A 22 kg training drone, which carries up to 10 kg of payload, lands on two straight skids of 20 mm aluminium tube, whose ends bend up into the legs. Each skid needs two feet that keep the metal off tarmac and soften the touch. In a hard landing one foot takes about 500 N, often while sliding sideways or forwards over rough ground. The tube is not drilled, and because of its bends nothing can be threaded over it once the frame is built. Wet grass, sun and frost are normal. 2,400 feet are needed a year.

Since nothing can slide along the tube, the foot is a trough that pushes on from below. It is pressed in EPDM, which stands weather and wear, and glued on.

The seat is 20.1 mm in diameter, leaving 0.05 mm a side for adhesive. Above the tube's axis the walls open outward, by about 0.6 mm a side at their tops, so the foot goes on without force and also leaves its mould. The walls rise about 9 mm past the axis, but the tube curves away from them there. When the foot slides, the half-round bed below the axis holds the tube sideways, and only the glue keeps the foot from turning round the tube or dropping off.

The outside is 28 mm across, which puts almost 4 mm of rubber under the metal. The 56 mm length spreads the 500 N along the tube and gives the glue area against being dragged off. Both ends are bevelled, so that the foot rides over stones and edges. The bevel runs up to 0.5 mm from the tube, 3.5 mm high and about 5 mm long. A bevel on only the lowest 2 mm would leave the 2 mm of rubber above it almost upright, and a stone or edge of that height would catch there and pull on the glue.

CAD program (build123d, mm):

```python
"""Foot. A rubber shoe under the skid."""

import math
from build123d import *

LEG_D = 20
FOOT_D = 28
FOOT_LENGTH = 56
FOOT_PLAY = 0.1


def box_plan(x0, x1, y0, y1):
    return [(x0, y0), (x1, y0), (x1, y1), (x0, y1)]


def inset(points, by):
    """An anticlockwise outline with every side moved inward."""
    moved = []
    for before, at, after in zip(points[-1:] + points[:-1], points, points[1:] + points[:1]):
        a, b = ((Vector(q) - Vector(p)).normalized() for p, q in ((before, at), (at, after)))
        shift = Vector(-a.Y - b.Y, a.X + b.X) * (by / (1 + a.dot(b)))
        moved.append((at[0] + shift.X, at[1] + shift.Y))
    return moved


def outline(points, corner=0.0, by=0.0):
    """A sketch through points with rounded corners, moved inward by by."""
    with BuildSketch() as sketch:
        Polygon(*inset(points, by), align=None)
        if corner:
            for before, at, after, now in zip(points[-1:] + points[:-1], points, points[1:] + points[:1], inset(points, by)):
                turn = (Vector(at) - Vector(before)).normalized().cross((Vector(after) - Vector(at)).normalized()).Z
                if abs(turn) > 0.1:
                    fillet(sketch.vertices().sort_by_distance((*now, 0))[0], max(corner - math.copysign(1, turn) * by, 0.5))
    return sketch.sketch


def stack(points, levels, plane=Plane.XY, corner=0.0):
    """A solid through one outline at several (height, inset) levels: walls with draft and chamfers."""
    with BuildPart() as solid:
        for height, by in levels:
            with BuildSketch(plane.offset(height)):
                add(outline(points, corner, by))
        loft(ruled=True)
    return solid.part


def turned(profile, axis=Axis.Z, arc=360):
    """A solid of revolution: (radius, z) points about Z, or (x, radius) points about X."""
    with BuildPart() as solid:
        with BuildSketch(Plane.XZ):
            Polygon(*profile, align=None)
        revolve(axis=axis, revolution_arc=arc)
    return solid.part


def foot_seat():
    """The skid's bed in a foot, and its flared mouth."""
    bore, end = (LEG_D + FOOT_PLAY) / 2, FOOT_LENGTH / 2
    with BuildPart() as seat:
        add(turned([(-end - 2, 0), (-end, bore), (end, bore), (end + 2, 0)], Axis.X))
        add(stack(box_plan(-end - 4, end + 4, -bore, bore), [(0, 0), (FOOT_D / 2, -1)]))
    return seat.part


r, end = FOOT_D / 2, FOOT_LENGTH / 2
with BuildPart() as foot:
    # the end bevels run up to 0.5 from the tube, so that no stone catches
    add(turned([(-end, LEG_D / 2), (0.1 - end, r - 3.5), (5 - end, r), (end - 5, r), (end - 0.1, r - 3.5), (end, LEG_D / 2)], Axis.X))
    add(foot_seat(), mode=Mode.SUBTRACT)

result = foot.part
```
